- Closes the oil-filled case of a planetary stage and carries the gearbox that drives it. Axis level.
- Datum: the ring gear's end face, z toward the gearbox.
- Ring gear: 190 mm outside, recess 152 mm across and 4 deep. Six M8 screws on a 175 circle, the first 30 degrees from the top, pass through both parts.
- Gearbox face at z 20: pilot 60 mm, 3 long; four M6 threads, 14 deep, on a 70 circle at 45 degrees; body 80 mm across.
- Its shaft is 25 mm where it passes. The 52 mm sun gear goes on afterwards, from the ring's side.
- Oil must stay in, be filled from above and drained below.
- Reaction torque 113 N m; 7.5 kg of gearbox and motor overhang.
- 20 a year.

A flange turned from both sides keeps the gearbox pilot and the ring gear's register concentric, which the sun gear's mesh depends on. It is 6061: four M6 screws at 35 mm radius share 113 N m at only 0.81 kN each.

A spigot of 151.88 mm, 2 mm long, centres it in the ring. The 30 mm bore passes the 25 mm shaft.

Oil could escape in four places:
- At the ring face, a 2 mm O-ring lies in a groove 1.5 mm deep.
- Under the pilot, the seat is 1.5 mm deeper than the pilot is long, and squeezes a second O-ring by the same amount.
- The gearbox screws go in from the oil side, so their counterbores are 1 mm deeper, for copper rings under the heads.
- Two 10 mm holes at 66 mm radius take a breather above, which also fills, and a drain plug below. Both clear the gearbox body.

CAD program (CadQuery, mm):

```python
"""Gearbox adapter. An O-ring lies in its face toward the ring gear, and another under the gearbox's pilot."""

import cadquery as cq

MOUNT_HOLE = 13.5
CORD, GROOVE_W, GROOVE_DEPTH, CASE_O_RING, SEAL_WASHER = 2, 2.7, 1.5, 156, (6.2, 10, 1)  # O-rings ISO 3601 in face grooves; sealing ring DIN 7603
GROOVE_D = CASE_O_RING + CORD
RING_D = 190
RING_SKIRT_D = 152
RING_PCD = 175
RING_PLAY = 0.12
ADAPTER_T, ADAPTER_SPIGOT, ADAPTER_BORE, FILLER_R = 20, 2, 30, 66
GEARBOX_PILOT = 60
GEARBOX_PCD = 70
PILOT_L = 3
CLEAR = {3: 3.4, 4: 4.5, 5: 5.5, 6: 6.6, 8: 9, 10: 11, 12: MOUNT_HOLE}
SINK = {6: 11, 8: 15, 10: 18}
LEAD_IN = 0.5


def turned(*outline):
    """Revolves an outline of (diameter, z) corners about z."""
    return cq.Workplane("XZ").polyline([(d / 2, z) for d, z in outline]).close().revolve(360, (0, 0), (0, 1))


def face_groove(z):
    """The groove of the gear case's O-ring in the face at z, which may look up or down."""
    return (
        cq.Workplane("XY", origin=(0, 0, z))
        .circle((GROOVE_D + GROOVE_W) / 2)
        .circle((GROOVE_D - GROOVE_W) / 2)
        .extrude(GROOVE_DEPTH, both=True)
    )


PILOT_SEAT, SPIGOT_D = PILOT_L + GROOVE_DEPTH, RING_SKIRT_D - RING_PLAY
ADAPTER_OUTLINE = [(ADAPTER_BORE, -ADAPTER_SPIGOT), (SPIGOT_D - 1, -ADAPTER_SPIGOT), (SPIGOT_D, LEAD_IN - ADAPTER_SPIGOT), (SPIGOT_D, 0), (RING_D, 0), (RING_D, ADAPTER_T),
                   (GEARBOX_PILOT + 1, ADAPTER_T), (GEARBOX_PILOT, ADAPTER_T - LEAD_IN), (GEARBOX_PILOT, ADAPTER_T - PILOT_SEAT), (ADAPTER_BORE, ADAPTER_T - PILOT_SEAT)]

adapter = (
    turned(*ADAPTER_OUTLINE)
    .cut(face_groove(0))
    .faces("<Z").workplane(origin=(0, 0, 0))
    .polarArray(RING_PCD / 2, 30, 360, 6)
    .hole(CLEAR[8])
    .polarArray(GEARBOX_PCD / 2, 45, 360, 4)
    .cboreHole(CLEAR[6], SINK[6], ADAPTER_T / 2 + ADAPTER_SPIGOT + SEAL_WASHER[2])
    .polarArray(FILLER_R, 0, 360, 2)  # the breather, which also fills, above; the drain below
    .hole(10)
)

result = adapter
```
